We need the rail that carries one side of an engraver's moving bridge and also forms the side of its frame. Measure heights from the rail's middle.

- Cross members close both ends, 580 mm apart. Each has two M5 screws, 6 above and 6 below the middle.
- Wheels run above and below. Upper ones are 24 in diameter with axles at +25.94, lower ones 15 with axles at -21.44. All have a flat tread 6 wide and 45° flanks, and these heights include 0.06 of preload.
- A toothed belt, 6 wide and 1.4 thick, lies along the top under the wheels, its upper face at +13.94.
- On one side, M4 slot nuts for a 6 mm slot hold a bracket at middle height. They need 4.6 of depth.

The worst load is 160 N down at mid-length. Smoke and dust settle on it. 3,000 a year.

Everything the rail must do runs along its length, so one extruded section does it: 6063, sawn to 580 and anodised against wear.

The section is 20 x 30 with a slot in each face. Each slot's mouth narrows from 8 to 6.4 over 0.8 of depth, at 45°. Those lips are the wheel tracks. The 6 mm belt lies in the top slot with 0.2 to spare on each side, where the wheels hold it down. Inside, the slots open to 11 wide and 5.5 deep, which takes the slot nuts.

Two 4.2 bores run the full length at ±6. They are the tapping size for M5, so the ends only need threads, 13 deep. Four more hollows save weight.

The second moment of area is about 24,000 mm⁴. At 160 N the stress is 160 x 580 / 4 x 15 / 24,000 = 14.5 MPa and the sag 0.4 mm. Two fine grooves mark each side.

The model, in FreeCAD:

```python
"""Y rail."""

import FreeCAD as App
import Part
from FreeCAD import Vector

FRONT = (0, -1, 0)
REAR = (0, 1, 0)
SIDES = (-1, 1)
BAR_W, BAR_H = 20, 30
SLOT = [(4, 0), (3.2, 0.8), (3.2, 1.8), (5.5, 1.8), (5.5, 3.2), (3.2, 5.5)]  # half width, depth
PORT_Z, PORT_D, PORT_THREAD = 6, 4.2, 13
PORT_SCREW = 5
GROOVE_Z, GROOVE_W, GROOVE_DEPTH = 9, 1, 0.4
VOID = [(4, 6.9), (8.3, 6.9), (8.3, 11.2), (6.7, 11.2), (4, 8.5)]
VOID_R = 0.5
RAIL_LEN = 580


def rod(point, way, d, length):
    return Part.makeCylinder(d / 2, length, Vector(*point), Vector(*way))


def prism(points, r=0):
    """A full-length bar through the (x, z) corners, its long edges rounded by r."""
    corners = [Vector(x, -RAIL_LEN / 2, z) for x, z in points]
    solid = Part.Face(Part.makePolygon(corners + corners[:1])).extrude(Vector(0, RAIL_LEN, 0))
    if r:
        solid = solid.makeFillet(r, [e for e in solid.Edges if abs(e.Length - RAIL_LEN) < 1e-6])
    return solid


def bar_cuts():
    notch = [*SLOT, *[(-w, d) for w, d in SLOT[::-1]]]
    cuts = []
    for s in SIDES:
        cuts.append(prism([(w, s * (BAR_H / 2 - d)) for w, d in notch]))
        cuts.append(prism([(s * (BAR_W / 2 - d), w) for w, d in notch]))
        for k in SIDES:
            cuts.append(prism([(s * x, k * z) for x, z in VOID], VOID_R))
            corner = Vector(s * BAR_W / 2 - GROOVE_DEPTH, -RAIL_LEN / 2, k * GROOVE_Z - GROOVE_W / 2)
            cuts.append(Part.makeBox(2 * GROOVE_DEPTH, RAIL_LEN, GROOVE_W, corner))
        cuts.append(rod((0, -RAIL_LEN / 2, s * PORT_Z), REAR, PORT_D, RAIL_LEN))
    return cuts


rail = Part.makeBox(BAR_W, RAIL_LEN, BAR_H, Vector(-BAR_W / 2, -RAIL_LEN / 2, -BAR_H / 2))
for tool in bar_cuts():
    rail = rail.cut(tool)
for way in (REAR, FRONT):
    for s in SIDES:
        rail = rail.cut(rod((0, -way[1] * RAIL_LEN / 2, s * PORT_Z), way, PORT_SCREW, PORT_THREAD))

result = rail
Part.show(result)
```
